Two of these join the turning shaft of a robot's wrist to the flap that carries the tool, one on each side of the wrist's body. Measured from the shaft's axis:

- Shaft 15.01 mm, ground. A 4 × 26 mm spring pin goes across it, square to the flap, 27 mm from the body's middle. The body's side face is at 22.5 mm.
- The flap's back lies 22 mm from the axis. It is held to each ear by two M4 screws, 7 mm above and 22 mm below the axis, that enter up to 10 mm.
- The pair passes on 18 N m, and carries 8 kg lifted at 1 g, centred 110 mm from the axis.
- Swings 90 degrees each way every cycle.
- 600 a year.

Each ear is a flat lever, so I mill it from 6061-T6 plate, 8 mm thick. Centred on the pin it starts 23 mm out and clears the wrist's body by 0.5 mm.

Half the torque, 9 N m, goes through the spring pin. Across a 15 mm shaft that is 600 N at each side, and the pin's holes in the ear are long enough to keep the pressure near 30 MPa. A 14 mm radius round the 15.02 mm bore leaves 6.5 mm of wall.

The face toward the flap is straight and takes both M4 threads. With 157 N at 88 mm from that face, shared by two ears, the screws 29 mm apart pull with about 240 N. The ear tapers toward its lower end, which runs 42 mm below the axis. The pin's hole is drilled right through, so an old pin can be driven out once the flap is off.

CAD program (build123d, mm):

```python
"""Flap ear, lying flat: the shaft's axis is z, up is +y and the flap is at -x."""

import math
from build123d import *

PITCH = {3: 0.5, 4: 0.7, 5: 0.8, 6: 1, 8: 1.25, 10: 1.5}
LEAD_IN = 0.5
SHAFT_SEAT = 15.02
EAR_T = 8
EAR_R = 14
EAR_SCREWS = (-22, 7)
CROSS_PIN = 4
FLAP_X = -22
X = Vector(1, 0, 0)
Z = Vector(0, 0, 1)
CUT = Mode.SUBTRACT
ON_BASE = (Align.CENTER, Align.CENTER, Align.MIN)


def corner(before, at, after, radius):
    """Start, middle and end of the arc that rounds a corner."""
    back, on = (before - at).normalized(), (after - at).normalized()
    half = math.radians(back.get_angle(on)) / 2
    reach = radius / math.tan(half)
    return at + back * reach, at + (back + on).normalized() * (radius / math.sin(half) - radius), at + on * reach


def outline(*points):
    """A sketch through the points; a third number rounds that corner."""
    spots = [Vector(p[0], p[1]) for p in points]
    arcs = [corner(spots[k - 1], spots[k], spots[(k + 1) % len(spots)], p[2]) if len(p) > 2 else (spots[k],) for k, p in enumerate(points)]
    edges = []
    for last, arc in zip(arcs[-1:] + arcs, arcs):
        if (arc[0] - last[-1]).length > 1e-6:
            edges.append(Edge.make_line(last[-1], arc[0]))
        if len(arc) > 1:
            edges.append(Edge.make_three_point_arc(*arc))
    return Face(Wire(edges))


def slab(sketch, start, end, on=Plane.XY, mode=Mode.ADD):
    """Extrudes a sketch, or several, between two heights over a plane."""
    faces = sketch if isinstance(sketch, list) else [sketch]
    extrude([on.offset(start) * face for face in faces], amount=end - start, dir=on.z_dir, mode=mode)


def boss(points, way, d, length, mode=Mode.ADD):
    with Locations(*[Plane(p, z_dir=way) for p in points]):
        Cylinder(d / 2, length, align=ON_BASE, mode=mode)


def drill(points, way, d, depth):
    boss(points, way, d, depth, CUT)


def tap(points, way, m, depth):
    """A blind thread, with its core hole three pitches deeper."""
    drill(points, way, m, depth)
    drill(points, way, round(m - PITCH[m], 1), depth + 3 * PITCH[m])


def seat(point, way, d, depth):
    """A bore with a lead-in."""
    drill([point], way, d, depth)
    with Locations(Plane(point, z_dir=way)):
        Cone(d / 2 + LEAD_IN, d / 2, LEAD_IN, align=ON_BASE, mode=CUT)


with BuildPart() as ear:
    slab(outline((FLAP_X, EAR_R), (EAR_R, EAR_R, EAR_R), (EAR_R, -8, EAR_R), (0, -42, 4), (FLAP_X, -42)), -EAR_T / 2, EAR_T / 2)
    seat((0, 0, EAR_T / 2), -Z, SHAFT_SEAT, EAR_T)
    drill([(EAR_R, 0, 0)], -X, CROSS_PIN, EAR_R - FLAP_X)
    tap([(FLAP_X, z, 0) for z in EAR_SCREWS], X, 4, 10)

result = ear.part
```
